- Job: the removable back of a mobile robot's body, over battery and fuses. It also carries the main switch and the charge socket.
- Datum: floor under the drive axle, y back, z up, x from the centre line.
- It lies on side flanges whose faces are upright at y = 306.5 from z = 150, then slope forward at 50° to the horizontal, up to (y, z) = (252.2, 314.4). The deck's back edge is at (248, 320).
- M4 threads in them at x = ±116: at z = 185 on the upright, and at (264.4, 299.9) on the slope.
- The side panels' outer faces are at x = ±128.5.
- Switch: snap-in, cut-out 19.2 x 12.9, 17 mm deep. Socket: M8 thread, 13 mm deep. Both must be reached from above.
- The units inside give off up to 44 W: at least 30 cm² of air openings, none wider than 5 mm.
- Opened often, with one hex key, in plaster dust. 50 a year.

One sheet with one bend covers both faces, so there is no joint at the knee for dust to enter. It is 1.5 mm aluminium, laser-cut, bent through 40° and powder coated; it carries little more than a push on the switch.

At 254 mm wide it stops 1.5 mm short of each side panel's outer face, which hides small errors in the bends. Its lower edge is at z = 150, level with the flanges. Four 4.5 mm holes take M4 screws from outside, so one hex key opens it.

Switch and socket sit on the slope, 70 mm either side of the centre line and 306 mm above the floor, where a standing person sees them, and stoops to reach them from above. The socket's hole is 8.2 mm.

The upright part has fifteen slots of 60 x 4 mm in three columns. Each opens 237 mm², so together they give 35 cm². The lower corners are rounded to 2 mm, and the edges are brushed before bending.

CAD program (build123d, mm):

```python
"""Hatch."""

import math
from build123d import *

SHEET, SHEET_R = 2, 2.5  # chassis, shell and brackets, with their inside bend radius
PANEL, PANEL_R = 1.5, 1.5  # side panels, hatch and battery strap
PANEL_BEND = PANEL + PANEL_R
CLEAR = {2: 2.4, 3: 3.4, 4: 4.5, 5: 5.5, 6: 6.6}  # clearance holes, ISO 273
EDGE_BREAK = 0.3  # pan, shell, panels and hatch are too large to tumble: their blanks are brushed on both faces before bending
BASE_HALF = 127
DECK_Z = 320
REAR_Y = 248
TAIL_Y, RAKE_ANGLE, HATCH_Z = 308, 50, 150  # the back runs out behind the deck, over battery and caster
RAKE_L = (TAIL_Y - REAR_Y - PANEL) / math.cos(math.radians(RAKE_ANGLE))
KNEE_Z = DECK_Z - RAKE_L * math.sin(math.radians(RAKE_ANGLE))
HATCH_SCREWS, RAKE_SCREWS = ([(x, v) for x in (-116, 116)] for v in (185, -25))
SWITCH_AT, JACK_AT = (-70, -18), (70, -18)  # on the rake, out of the way of walls
SWITCH_CUT = (19.2, 12.9)  # panel cut-out of a 21 x 15 rocker switch
VENT_L, VENT_W, VENT_PITCH, VENT_ROWS, VENT_Z = 60, 4, 10, 5, 212
FLIP = Rot(180, 0, 0)
REAR = Pos(0, TAIL_Y, 0) * Rot(0, 0, 180) * Rot(90, 0, 0)
RAKE = Pos(0, REAR_Y + PANEL, DECK_Z) * Rot(0, 0, 180) * Rot(RAKE_ANGLE, 0, 0)


def discs(frame, points, d):
    with BuildSketch(Plane(frame)) as sketch:
        with Locations(*points):
            Circle(d / 2)
    return sketch.sketch


def pad(frame, w, l, r=0, at=(0, 0)):
    with BuildSketch(Plane(frame)) as sketch:
        with Locations(at):
            RectangleRounded(w, l, r) if r else Rectangle(w, l)
    return sketch.sketch


def holes(frame, points, d, depth):
    """Holes from the frame's face inward, along its -z."""
    extrude(discs(frame, points, d), amount=depth, dir=-Plane(frame).z_dir, mode=Mode.SUBTRACT)


def pocket(frame, sketch, depth):
    extrude(sketch, amount=depth, dir=-Plane(frame).z_dir, mode=Mode.SUBTRACT)


def boss(frame, sketch, height):
    extrude(sketch, amount=height, dir=Plane(frame).z_dir)


def flange(start, end, out, up, angle, leg, t=SHEET, r=SHEET_R):
    """Bends a flange from the edge start-end of a sheet's outer face: it leaves along out, turns toward up, and runs on for leg."""
    a = math.radians(angle)
    arc = lambda radius, b: Vector(radius * math.sin(b), r + t - radius * math.cos(b))
    way = Vector(math.cos(a), math.sin(a)) * leg
    with BuildSketch(Plane(start, x_dir=out, z_dir=Vector(out).cross(Vector(up)))) as section:
        with BuildLine():
            ThreePointArc(arc(r + t, 0), arc(r + t, a / 2), arc(r + t, a))
            Polyline(arc(r + t, a), arc(r + t, a) + way, arc(r, a) + way, arc(r, a))
            ThreePointArc(arc(r, a), arc(r, a / 2), arc(r, 0))
            Line(arc(r, 0), arc(r + t, 0))
        make_face()
    run = Vector(end) - Vector(start)
    extrude(section.sketch, amount=run.length, dir=run.normalized())


def break_edges(sheet, thickness, edge, where=lambda at: True):
    """Breaks a sheet's cut edges on both faces. With an edge of 0 they stay square, as the laser leaves them."""
    faces = {}
    for face in sheet.faces():
        for e in face.edges():
            faces.setdefault(e, []).append(face)
    square = lambda e, a, b: abs(a.normal_at(e @ 0.5).dot(b.normal_at(e @ 0.5))) < 0.5
    if edge:
        chamfer([e for e, pair in faces.items() if not e.is_closed and abs(e.length - thickness) > 1e-4 and square(e, *pair) and where(e.center())], edge)


edge = EDGE_BREAK

setback = PANEL_BEND * math.tan(math.radians(45 - RAKE_ANGLE / 2))
high = KNEE_Z - setback
with BuildSketch(Plane(REAR)) as vents:
    with Locations((0, VENT_Z)):
        with GridLocations(VENT_L + 15, VENT_PITCH, 3, VENT_ROWS):
            SlotOverall(VENT_L, VENT_W)
with BuildPart() as hatch:
    boss(REAR * FLIP, pad(REAR, 2 * BASE_HALF, high - HATCH_Z, 0, (0, (high + HATCH_Z) / 2)), PANEL)
    fillet(hatch.edges().filter_by(Axis.Y).group_by(Axis.Z)[0], 2)
    flange((-BASE_HALF, TAIL_Y, high), (BASE_HALF, TAIL_Y, high), (0, 0, 1), (0, -1, 0), 90 - RAKE_ANGLE, RAKE_L - setback, PANEL, PANEL_R)
    pocket(REAR, vents.sketch, PANEL)
    break_edges(hatch, PANEL, edge)
    pocket(RAKE, pad(RAKE, *SWITCH_CUT, 0, SWITCH_AT), PANEL)
    for frame, points, d in ((REAR, HATCH_SCREWS, CLEAR[4]), (RAKE, RAKE_SCREWS, CLEAR[4]), (RAKE, [JACK_AT], 8.2)):
        holes(frame, points, d, PANEL)

result = hatch.part
```
